Two servos side by side tilt a robot's trunk forward and back. This part links the right one to the trunk's floor, and a matching one stands 81 mm away on the left. Datum: the centre of the servo's disc face, x forward, z up, distances outward to the right.

- Disc: 22 across, 8 mm boss, eight M2 threads on a 16 circle. The servo itself fills the space inboard.
- Trunk floor: underside at z = 35, with fixed M3 nuts at x = -31 and -2, 12.5 outward. They are screwed from below.
- 3.1 N m at stall about the disc's axis.
- Sideways, the waist roll servo's 7.3 N m pushes one side up and pulls the other down, 90 N each.
- Two of this hand a year.

The servo blocks the inboard side, so the foot under the floor turns outward, where a key reaches both M3 screws from below. That makes an angle: one fold in laser-cut 5052-H32.

The 90 N acts up to 12.5 mm from the screws, so the foot bends under 1.1 N m. Across its 43 mm length at 3 mm thickness that is 1,125 / (43 × 3² / 6) = 17 MPa. Strength is easy. I take 3 mm for stiffness, 3.4 times that of 2 mm, because any flex here sways the whole trunk.

The upright web narrows from the foot down to a 24 mm round over the disc, and all eight M2 screws are used. Their 2.2 holes are smaller than the sheet is thick, so they are drilled.

CAD program (build123d, mm):

```python
"""Waist cheek right."""

import math
from collections import namedtuple
from build123d import *

SHEET, THIN, THICK = 2, 1.5, 3
RADIUS = {THIN: 1.5, SHEET: 2, THICK: 4}  # inside a fold
CLEAR = {2: 2.2, 2.5: 2.7, 3: 3.4}  # clearance holes, ISO 273
BOSS_PLAY = 0.2  # a hole round a horn's boss
Servo = namedtuple("Servo", "name screw head tail body_tail body_half width_half depth_half lug lug_t side_x side_y end_x end_y horn_d horn_face circle boss socket_y")
MX28 = Servo("MX28", 2, 12, 38.6, 32.8, 12, 17.8, 17.75, 14.5, 3, 15, (4.5, -12.5, -29.5), 8.5, -35.8, 22, 21, 16, 8, -23)  # Dynamixel MX-28 case and HN07 horn
RING_ALL = range(0, 360, 45)
TORSO_Z = 35
WAIST_SERVO_Y = 19.5
CHEEK_Y, CHEEK_REAR, CHEEK_FRONT, CHEEK_FOOT = WAIST_SERVO_Y + MX28.horn_face, -38, 5, 19
CHEEK_SCREWS = [(-31, 53), (-2, 53)]
X = Vector(1, 0, 0)
Y = Vector(0, 1, 0)
Z = Vector(0, 0, 1)


def ring(servo, angles):
    """Places on a horn's screw circle."""
    return [(servo.circle / 2 * math.cos(math.radians(a)), servo.circle / 2 * math.sin(math.radians(a))) for a in angles]


def flange(root, out, up, height, t=SHEET):
    """Section of a fold and its leg. root: where the fold starts, on its outer face; out: along the sheet; up: along the leg."""
    r = RADIUS[t]
    with BuildSketch(Plane(root, x_dir=out, z_dir=out.cross(up))) as section:
        with Locations((0, r + t)):
            Circle(r + t)
            Circle(r, mode=Mode.SUBTRACT)
            Rectangle(r + t, r + t, align=(Align.MIN, Align.MAX), mode=Mode.INTERSECT)
        if height > r + t:
            with Locations((r, r + t)):
                Rectangle(t, height - r - t, align=(Align.MIN, Align.MIN))
    return section.sketch


def make_waist_cheek_left():
    """Joins a waist pitch horn, at the origin, to the torso's floor."""
    r, boss_r = RADIUS[THICK], MX28.horn_d / 2 + 1
    top = TORSO_Z - THICK - r
    with BuildPart() as cheek:
        with BuildSketch(Plane.XZ):
            Circle(boss_r)
            Polygon((CHEEK_REAR, top), (CHEEK_REAR, top - 3), (-boss_r * 0.7, -boss_r * 0.7), (boss_r, 0), (CHEEK_FRONT, top - 3), (CHEEK_FRONT, top), align=None)
            Circle((MX28.boss + BOSS_PLAY) / 2, mode=Mode.SUBTRACT)
            with Locations(ring(MX28, RING_ALL)):
                Circle(CLEAR[2] / 2, mode=Mode.SUBTRACT)
        extrude(amount=-THICK)
        extrude(flange((CHEEK_REAR, 0, top), Z, Y, CHEEK_FOOT, THICK), amount=CHEEK_FRONT - CHEEK_REAR, dir=X)
        with Locations([(x, y - CHEEK_Y, TORSO_Z) for x, y in CHEEK_SCREWS]):
            Hole(CLEAR[3] / 2, THICK)
    return cheek.part


result = mirror(make_waist_cheek_left(), about=Plane.XZ)
```
